Robot hands grip handles against the palm, and this part is the soft face just below the fingers. Datum: the hand's centre line, x = 0, and the lower palm pad's upper edge, z = 0; mm.

- It is fixed on a flat metal plate, 50 wide from x = -25 to 25. Between the fingers the plate rises to z = 23, over x = 8.5 to 15 and x = -13.5 to -6.5.
- A touch film, 44 x 6 x 0.25, lies on the plate, centred on x = 0 from z = 1 to 7. It must feel pressure through the part.
- Knuckles stand at (22.5, 21), (1, 22) and (-21, 18). Each closed finger needs a gap 16 wide, down to 10 below its knuckle; the gap's corners may be rounded.
- On the centre line a glove leaves about 7 in front of the plate at z = 0. At the top, z = 23, it leaves about 3 there, and only about 2.3 over the plate's two raised parts.
- A handle presses with 281 N.
- It must come off for repair. 200 a year.

A handle's 281 N over roughly 600 mm² is about 0.5 MPa, which solid EPDM bears while still passing pressure to the film. The back is flat, so a simple two-part press mould can part there. The pad is bonded with an adhesive that peels.

It is 6 mm thick at the lower edge and thins evenly to 2 mm at the top, as the glove closes in.

Three notches let the fingers shut. They are 17 mm wide and reach 10.5 mm below each knuckle, half a millimetre more than asked on every side. The outer two run out at the part's ends, so only 11 and 12.5 mm of their width lie on it. Between them stand two tongues, 4.5 and 5 mm wide, set back 1 mm from the plate's edge on either side. They cushion the handle where the plate rises between the fingers. All corners but the two lowest are rounded to 2.1 mm.

A pocket of 44 x 6 x 0.25 mm in the back takes the film, so the rubber round it lies flat on the plate for the bond.

CAD program (build123d, mm):

```python
"""Upper palm pad. The brief's z = 0 is z = 305 here, and the plate's front face is y = 8."""

from build123d import *

FINGERS = {
    "Index": ((22.5, -4, 326), -2, (4, 8, 5), (45, 26, 21)),
    "Middle": ((1, -6, 327), -5, (19, 25, 16), (48, 29, 21)),
    "Ring": ((-21, -4, 323), -3, (22, 25, 16), (45, 26, 21)),
    "Little": ((-38.5, -3, 312), -4, (22, 25, 16), (33, 22, 21)),
}
WALL_Y = (7.2, 12)
WALL_TOP_Z = 305
WALL_TOP = 4
PALM_PLATE = 3
PALM_PLATE_X = 25
PALM_PLATE_Z = (294, 328)
PALM_PLATE_R = 2.1
UPPER_PAD_NOTCH = (8.5, 10.5)
UPPER_PAD_FLESH = (6, 2)
UPPER_FILM = (44, 6)
FILM = 0.25
PALM_PLATE_Y = WALL_Y[1] - WALL_TOP - PALM_PLATE, WALL_Y[1] - WALL_TOP


def room(x=(-200, 200), y=(-200, 200), z=(-200, 600)):
    return Solid.make_box(x[1] - x[0], y[1] - y[0], z[1] - z[0], Plane((x[0], y[0], z[0])))


FIXED_FINGERS = ("Index", "Middle", "Ring")


def palm_top(half, drop):
    """The upper edge of the palm plate or of its pad, from the thumb's side across: x and z."""
    edge = []
    for x, _, z in (FINGERS[finger][0] for finger in FIXED_FINGERS):
        edge += [(x + half, PALM_PLATE_Z[1]), (x + half, z - drop), (x - half, z - drop), (x - half, PALM_PLATE_Z[1])]
    return [(PALM_PLATE_X, edge[1][1]), *edge[2:-2], (-PALM_PLATE_X, edge[-2][1])]


def make_upper_palm_film():
    with BuildPart() as film:
        add(room((-UPPER_FILM[0] / 2, UPPER_FILM[0] / 2), (PALM_PLATE_Y[1], PALM_PLATE_Y[1] + FILM), (WALL_TOP_Z + 1, WALL_TOP_Z + 1 + UPPER_FILM[1])))
    return film.part


def upper_palm_pad_blank():
    """On the palm plate. It thins toward the knuckles, as the glove does."""
    back, (low, high) = PALM_PLATE_Y[1], UPPER_PAD_FLESH
    with BuildPart() as blank:
        with BuildSketch(Plane.XZ.offset(-back)) as outline:
            Polygon(*palm_top(*UPPER_PAD_NOTCH), (-PALM_PLATE_X, WALL_TOP_Z), (PALM_PLATE_X, WALL_TOP_Z), align=None)
            fillet([v for v in outline.vertices() if v.Y > WALL_TOP_Z + 1], PALM_PLATE_R)
        extrude(amount=low + 1, dir=(0, 1, 0))
        split(bisect_by=Plane((0, back + low, WALL_TOP_Z), z_dir=(0, PALM_PLATE_Z[1] - WALL_TOP_Z, low - high)), keep=Keep.BOTTOM)
    return blank.part


with BuildPart() as pad:
    add(upper_palm_pad_blank())
    add(make_upper_palm_film(), mode=Mode.SUBTRACT)

result = pad.part
```
